- Closes the leading end of a tracked carrier, but leaves its controls in reach of a gloved hand.
- x is from the middle, z above the floor.
- M5 rivet nuts take it: at x ±135 and ±382, z 382, in the deck's end tube; at x ±180, z 95, in the frame's end tube, which spans z 75 to 125. Their heads are 7.9 across, and the plate bears on them.
- The deck's folded edge ends at z 398, over a width of 800.
- The tracks run past the plate from x 246 outward and up to z 255.
- The controls lie within x -150 to 134 and z 190 to 295, and end 7 behind the plate. The stop button is among them.
- Keep the foot above z 60, for ramps.
- Stones and mud; 150 a year.

The tracks pass on both sides, so the plate has to be a T. Its stem is 460 wide and clears the pin heads by 16. Its arms reach the deck's full 800 above the tracks, with their lower edges rising from z 300 at the stem to 325 at the tips.

The top stops 0.5 below the deck's edge. The foot is at z 67, low enough to cover the frame tube and clear of the ramp limit.

A window of 350 x 150, centred at z 240, leaves at least 20 round the group of controls, and 25 or more beside the stop button. The plate stands in front of them, so an obstacle meets the steel first. Rounds of 15 ease the window's corners.

It is flat 2 mm S235, laser cut in one pass. The six holes are 6 mm, which lets the M5 screws float but still bears on the nuts' heads.

The part in build123d (millimetres):

```python
"""Panel end plate."""

from build123d import *

DECK_W = 800
DECK_TOP = 410
DECK_LIP = 12
SHEET_T = 2
SEAM = 0.5
ARM_TIP_Z, ARM_ROOT_Z, STEM_W, STEM_Z = 325, 300, 460, 42  # STEM_Z is the foot at the carrier's other end; PANEL_LIFT raises it here
PANEL_LIFT = 25  # foot, foot screws and end member stand so much higher at the leading end
PANEL_WINDOW, PANEL_WINDOW_Z = (350, 150, 15), 240  # width, height and corner of the opening before the controls
TOP_SCREWS_X, TOP_SCREW_Z = (-382, -135, 135, 382), 382
FOOT_SCREWS_X, FOOT_SCREW_Z = (-180, 180), 70
COVER_HOLE = 6


def end_screws(lift):
    return [(x, TOP_SCREW_Z) for x in TOP_SCREWS_X] + [(x, FOOT_SCREW_Z + lift) for x in FOOT_SCREWS_X]


def end_plate(lift):
    """x across and y up, as on the product."""
    top = DECK_TOP - DECK_LIP - SEAM
    right = [(STEM_W / 2, STEM_Z + lift), (STEM_W / 2, ARM_ROOT_Z), (DECK_W / 2, ARM_TIP_Z), (DECK_W / 2, top)]
    with BuildPart() as plate:
        with BuildSketch() as outline:
            Polygon(*right, *[(-x, z) for x, z in right[::-1]], align=None)
            fillet(outline.vertices(), 2)
            with Locations(*end_screws(lift)):
                Circle(COVER_HOLE / 2, mode=Mode.SUBTRACT)
        extrude(amount=SHEET_T)
    return plate.part


with BuildPart() as plate:
    add(end_plate(PANEL_LIFT))
    with BuildSketch():
        with Locations((0, PANEL_WINDOW_Z)):
            RectangleRounded(*PANEL_WINDOW)
    extrude(amount=SHEET_T, mode=Mode.SUBTRACT)

result = plate.part
```
